Two gripper jaws must always move equally and oppositely, and I need the rotating link that ties them. Take the pivot axis and the floor of its recess as datum. The pivot is a fixed 3 mm hardened dowel. The recess is 12.2 mm across, and the jaws slide 2.28 mm above its floor. Each jaw carries a hanging 2 mm hardened dowel that ends 0.78 mm above the floor. One runs along x = 3.2 mm, the other along x = -3.2 mm, in opposite directions, each from 3.35 mm one side of the pivot to 3.35 mm the other.

The link goes in from above, between guide lips 9 mm apart, while the jaws are drawn back; their dowels then slide in along y, the one at x = 3.2 mm from the +y end and the other from the -y end. A blocked jaw puts up to 156 N on a dowel. The jaws' centre may wander 0.1 mm. It runs in grease. We build 1,000 a year.

A disc with two opposite radial slots gives equal motion at every angle. The dowels move out to √(3.2² + 3.35²) = 4.63 mm, so the disc is 11.8 mm across. That leaves 0.78 mm of straight flank beyond the dowel's centre at the stroke ends, before a short 30° flare that catches the dowels at assembly.

It would not pass 9 mm lips, so it has flats 8.8 mm apart. Their normals lie at 64° to the slots, which then face the incoming dowels.

I turn and mill it from O1 tool steel, then harden it, because 156 N on about 1.3 mm of dowel means some 2.1 GPa of contact stress. Hardening moves small parts, so faces and bore are ground afterwards. The slots are milled 0.2 mm narrow and wire-cut to size last, located from the bore: a 2 mm m6 dowel may measure 2.008 mm, which leaves only 0.007 mm in the slot. Slots and bore each have 0.015 mm of play over nominal. Thickness is 2.2 mm, 0.08 mm under the jaws. The web between bore and slot is only 0.6 mm, and 0.3 mm at the mouth of the bore's lead-in, the price of a 3 mm pivot.

The model, in build123d:

```python
"""Synchroniser. A disc with two flats and two opposite radial slots, one for each jaw's coupling pin; the bore's lead-in marks its underside."""

import math
from build123d import *

EDGE = 0.2  # broken edges and the mouths of small holes
LEAD_IN = 0.3  # where a part is put into a hole
LEAD_ANGLE = 30  # of the flares at the slots' mouths
PIVOT = 3
DISC, DISC_H, DISC_BORE = 11.8, 2.2, PIVOT + 0.015
COUPLING_PIN = 2
COUPLING_X = 3.2
DISC_SLOT_W, DISC_SLOT_R = COUPLING_PIN + 0.015, COUPLING_X - 0.07
DISC_FLARE = 0.4  # at the slots' mouths, beyond the pins' travel
DISC_FLATS, DISC_ENTRY = 8.8, 64  # the flats pass the lips only at this angle from square, where the slots face the incoming pins
UP = (Align.CENTER, Align.CENTER, Align.MIN)


def chamfered(d, depth, mouth=EDGE):
    CounterSinkHole(d / 2, d / 2 + mouth, depth, counter_sink_angle=90)


def slot_mouth(off=0):
    """Where a slot's flank ends and where its flare ends, outside the disc; moved off the metal by off."""
    start = Vector(math.sqrt(DISC ** 2 - DISC_SLOT_W ** 2) / 2 - DISC_FLARE, DISC_SLOT_W / 2)
    start += Vector(math.tan(math.radians(LEAD_ANGLE / 2)), -1) * off
    return start, start + Vector(2 * DISC_FLARE, 0).rotate(Axis.Z, LEAD_ANGLE)


start, end = slot_mouth()
with BuildPart() as disc:
    Cylinder(DISC / 2, DISC_H, align=UP)
    chamfer(disc.edges().filter_by(GeomType.CIRCLE), EDGE)
    with Locations(-Plane.XY):
        chamfered(DISC_BORE, DISC_H, LEAD_IN)
    with BuildSketch():
        with PolarLocations(DISC_SLOT_R + DISC / 4, 2):
            SlotCenterToCenter(DISC / 2, DISC_SLOT_W)
        with PolarLocations(0, 2):
            Polygon((start.X, -start.Y), (end.X, -end.Y), end, start, align=None)
        with PolarLocations(DISC_FLATS / 2, 2, start_angle=-DISC_ENTRY):
            Rectangle(DISC / 2, DISC, align=(Align.MIN, Align.CENTER))
    extrude(amount=DISC_H, mode=Mode.SUBTRACT)

result = disc.part
```
